- End fitting for the imitation hydraulic hoses of a 1:12 radio-controlled snow groomer. It carries no fluid.
- Eight stand in a row, 6 mm apart, on a 1.5 mm plastic plate with 2.0 mm holes. A solid wall lies directly behind the plate, so nothing may stick out at its back.
- Two more stand in 2.0 mm holes in a 6 mm aluminium wall.
- A rubber hose, 1.2 mm thick in front and 1.8 mm at the rear, ends on the fitting in line with its axis.
- Load: only the tug of a slack hose as the implements move.
- Wet snow; it is in plain view and should look like a metal union.
- 100 a year.

A tiny round part in plain view, wanted by the hundred, is bar work: it is turned complete from free-cutting brass C360 and nickel-plated to look like a steel union.

The shank is 1.9 mm across for the 2.0 mm hole, which leaves a film for glue. It is 1.4 mm long, so in the 1.5 mm plate it stops 0.1 mm short of the wall behind.

A 3.5 mm collar, 2 mm high, covers the hole and sets the depth. At 6 mm spacing, neighbouring collars stay 2.5 mm apart. The nose is 2.2 mm across and 2 mm long. Its flat tip is wider than either hose and gives the hose's end a full face to be glued to. There is no bore, since nothing flows.

The part in build123d (millimetres):

```python
"""Hose nipple."""

from build123d import *

NIPPLE_SHANK = (1.9, 1.4)


def polygon(points):
    """A face through the points, looking up whichever way they run."""
    area = sum(a[0] * b[1] - a[1] * b[0] for a, b in zip(points, [*points[1:], points[0]]))
    return Face(Wire.make_polygon(points if area > 0 else points[::-1]))


def lathe(*profile):
    """Revolves (radius, z) points about z."""
    revolve(Plane.XZ * polygon(profile), Axis.Z)


with BuildPart() as part:
    lathe((0, -NIPPLE_SHANK[1]), (NIPPLE_SHANK[0] / 2, -NIPPLE_SHANK[1]), (NIPPLE_SHANK[0] / 2, 0), (1.75, 0), (1.75, 2), (1.1, 2), (1.1, 4), (0, 4))

result = part.part
```
